This cover keeps spray and rotor wash off the electronics in a drone's front bay; 200 a year are needed, and it must come off for service. From the middle of its front edge at the rim, with y aft, the electronics and leads reach 76 mm up. Two 25 mm wide rails leave aft at x = ±157.5, their tops at 47.5 mm. Two 45 mm square arm stubs leave at the sides, their axes 25 mm up, passing through (±337, 43) and pointing 10 degrees forward. A separate panel round the nose arm, 136 x 75 mm, is bonded inside the front wall and needs an opening of 126 x 70 mm. Four M3 nuts sit behind the wall, 24 mm up, near (±99, 4) and (±190, 190).

At 200 a year a large thin cover suits vacuum forming: one simple mould, and a router for the openings. I use ABS with a 2 mm wall. The side walls lean in by 3 degrees so that the part leaves its mould, and the roof's edge is rounded to 5 mm.

The roof is domed, with a steep flank and a flatter shoulder on each side, which stiffens the thin sheet and sheds water. It rises from about 84 mm at the nose to about 125 mm at the back, well clear of the leads.

Every opening for an arm or rail runs down to the rim. The canopy therefore lifts straight off once its four screws are out, and no arm has to be removed. The openings leave 2 mm beside the rails and stubs. The nose opening is a plain window for the bonded panel, because a recess formed there would lock the canopy on its mould.

The model, in CadQuery:

```python
"""Front canopy."""

import math
import cadquery as cq

UP = cq.Vector(0, 0, 1)
SIDES = (1, -1)
CLEAR = {3: 3.4, 4: 4.5, 5: 5.5, 6: 6.6, 8: 9}
ARM_Z = 556  # height of the arms' axes
FRONT_ROTOR = (862, -517)  # on the +x side
FRONT_SWEEP = 10  # of the side arms, from the x axis
REACH = 533  # from the hinge's butt face to the rotor
BOX = 45
RAIL_W, RAIL_X = 25, 157.5
CANOPY_Z, CANOPY_WALL, CANOPY_DRAFT, CANOPY_EDGE_R = 531, 2, 3, 5
CANOPY_Y = -467
# x, y and radius of the rim's corners
CANOPY_PLAN = [(84, 0, 25), (117, 9, 40), (236, 98, 16), (197, 160, 60), (184, 214, 14), (134, 220, 14), (112, 197, 20)]
CANOPY_ROOF = [  # y, crown, the crease's x and z, the shoulder's x and z, height at the roof's edge
    (-5, 84, 80, 79, 114, 65, 56),
    (50, 104, 90, 97, 135, 69, 58),
    (100, 116, 98, 108, 145, 76, 60),
    (160, 123, 104, 115, 150, 93, 70),
    (230, 125, 108, 118, 150, 103, 76),
]
ROOF_HALF = 250
RECESS_W = 126
RECESS_H = 70
RECESS_R = 6
CANOPY_SCREWS = [(0, 0.45), (3, 0.55)]  # wall of the plan, and how far along it
CANOPY_SCREW_Z = 24
NOTCH_GAP, NOTCH_R, STUB_NOTCH_R = 2, 5, 8.2


def canopy_screws():
    """Planes on the canopy's outer face, their z outward."""
    planes, lean = [], math.radians(CANOPY_DRAFT)
    for wall, along in CANOPY_SCREWS:
        for s in SIDES:
            a, b = (cq.Vector(s * x, y, 0) for x, y, _ in CANOPY_PLAN[wall : wall + 2])
            out = (b - a).normalized().cross(cq.Vector(0, 0, s))
            at = a + (b - a) * along + (UP - out * math.tan(lean)) * CANOPY_SCREW_Z
            planes.append(cq.Plane(origin=at, xDir=UP.cross(out), normal=out * math.cos(lean) + UP * math.sin(lean)))
    return planes


def canopy_plan(z=0):
    """The rim's outline, its corners rounded."""
    corners = [*CANOPY_PLAN, *[(-x, y, r) for x, y, r in reversed(CANOPY_PLAN)]]
    points = [cq.Vector(x, y, 0) for x, y, _ in corners]
    outline = cq.Workplane("XY", origin=(0, 0, z))
    for i, (*_, r) in enumerate(corners):
        p = points[i]
        u = (points[i - 1] - p).normalized()
        v = (points[(i + 1) % len(points)] - p).normalized()
        half = u.getAngle(v) / 2
        start, end = p + u * (r / math.tan(half)), p + v * (r / math.tan(half))
        mid = p + (u + v).normalized() * (r / math.sin(half) - r)
        outline = outline.lineTo(start.x, start.y) if i else outline.moveTo(start.x, start.y)
        outline = outline.threePointArc((mid.x, mid.y), (end.x, end.y))
    return outline.close()


def roof_section(row, inset):
    """A domed crown, a steep flank and a flat shoulder on each side."""
    y, crown, crease_x, crease_z, foot_x, foot_z, edge_z = row
    top = [(crease_x * f, crown - (crown - crease_z) * f * f) for f in (0, 0.4, 0.7, 0.88)]
    flank = [(crease_x + (foot_x - crease_x) * f, crease_z + (foot_z - crease_z) * f) for f in (0.2, 0.5, 0.8)]
    shoulder = [(foot_x + (ROOF_HALF - foot_x) * f, foot_z + (edge_z - foot_z) * f) for f in (0.08, 0.25, 0.6, 1)]
    half = [(x, z - inset * lean) for run, lean in ((top, 1.03), (flank, 1.13), (shoulder, 1.03)) for x, z in run]
    return (
        cq.Workplane("XZ", origin=(0, y, 0))
        .spline([*half[::-1], *[(-x, z) for x, z in half[1:]]])
        .lineTo(-ROOF_HALF, -30)
        .lineTo(ROOF_HALF, -30)
        .close()
        .val()
    )


def canopy_body(inset, below=0):
    """The canopy's outer body, or with inset the room in it, which runs on below the rim."""
    roof = cq.Workplane(obj=cq.Solid.makeLoft([roof_section(row, inset) for row in CANOPY_ROOF]))
    rim = canopy_plan(-below)
    if inset:
        rim = rim.offset2D(-(inset - below * math.tan(math.radians(CANOPY_DRAFT))))
    return (
        roof.intersect(rim.extrude(135 + below, taper=CANOPY_DRAFT))
        .edges()
        .filter(lambda e: e.BoundingBox().zmin > 30)
        .fillet(CANOPY_EDGE_R - inset)
    )


def notch(plane, width, top, radius, depth):
    """An opening seen from outside along what passes it; the plane's y is up."""
    outline = cq.Sketch().rect(width, 2 * top).vertices().fillet(radius)
    return cq.Workplane(plane).placeSketch(outline).extrude(-depth)


result = canopy_body(0).cut(canopy_body(CANOPY_WALL, 5))

# Openings for the arms and rails
result = result.cut(notch(cq.Plane.named("XZ"), RECESS_W, RECESS_H, RECESS_R, 8))
high, sweep = ARM_Z - CANOPY_Z, math.radians(FRONT_SWEEP)
for s in SIDES:
    out = cq.Vector(s * math.cos(sweep), -math.sin(sweep), 0)
    rotor = cq.Vector(s * FRONT_ROTOR[0], FRONT_ROTOR[1] - CANOPY_Y, 0)
    plane = cq.Plane(origin=rotor - out * (REACH + 112), xDir=UP.cross(out), normal=out)
    half = BOX / 2 + NOTCH_GAP
    result = result.cut(notch(plane, 2 * half, high + half + 1, STUB_NOTCH_R, 76))

    plane = cq.Plane(origin=(s * RAIL_X, max(y for _, y, _ in CANOPY_PLAN) + 2, 0), xDir=(-1, 0, 0), normal=(0, 1, 0))
    result = result.cut(notch(plane, RAIL_W + 2 * NOTCH_GAP, high + half, NOTCH_R, 20))

for face in canopy_screws():
    result = result.cut(cq.Workplane(face).workplane(offset=1).circle(CLEAR[3] / 2).extrude(-(CANOPY_WALL + 2)))
```
